The two folding blades of a 1,016 mm drone propeller are held between a lower plate on the motor and the part wanted here, 15 mm above it. From the shaft's axis, four M4 screws through spacers stand at (±10, ±10) mm, and two pivot bolts with 7.94 mm shanks at (±40, 0), each with an M6 nut and a 12 mm washer on top, which draw both plates tight on a 14.8 mm sleeve round the shank, 15 mm long, on which the blade turns. Each blade root is 38 mm wide, bears through a wave washer 22 mm across, swings 114° either way and pulls outward with 4.5 kN at top speed, half of it on this part; outdoors, 16,000 a year.

Half of 4.5 kN a side, in line with the bolts, calls for a flat strap. I blank it from 4.76 mm 6061-T6 and anodise it. At 16,000 a year a die is soon paid for. The holes are drilled afterwards, because the 8 mm pivot holes must fit their shanks closely.

The outline is 108 mm long and tapers from 36 mm in the middle to 26 mm at the rounded ends. At the pivot it is 29.7 mm wide. Less the hole, 21.7 x 4.76 mm remains, so 2,250 N gives 22 MPa. Some 14 mm of metal lies beyond each pivot's centre against tear-out.

The underside is plain, so nothing catches a blade as it folds. The M4 holes are 4.5 mm: the pivot bolts locate the plate, and the screws only clamp it. There is a 12 mm hole in the middle.

The model, in CadQuery:

```python
"""Upper clamp."""

import cadquery as cq

CLEAR = {3: 3.4, 4: 4.5, 5: 5.5}  # ISO 273 clearance holes

PIVOT_R = 40
PIVOT_D = 8
HUB_SCREWS = [(10, 10), (10, -10), (-10, 10), (-10, -10)]
CLAMP_PLAN = [(16, -18), (54, -13), (54, 13), (16, 18), (-16, 18), (-54, 13), (-54, -13), (-16, -18)]
UPPER_CLAMP_T = 4.76


clamp = (
    cq.Workplane("XY")
    .polyline(CLAMP_PLAN)
    .close()
    .extrude(UPPER_CLAMP_T)
    .edges("|Z and (<X or >X)")
    .fillet(12)
    .edges("|Z and (<Y or >Y)")
    .fillet(10)
    .faces(">Z")
    .workplane(origin=(0, 0, 0))
    .hole(12)
    .pushPoints(HUB_SCREWS)
    .hole(CLEAR[4])
    .pushPoints([(PIVOT_R, 0), (-PIVOT_R, 0)])
    .hole(PIVOT_D)
)

result = clamp
```
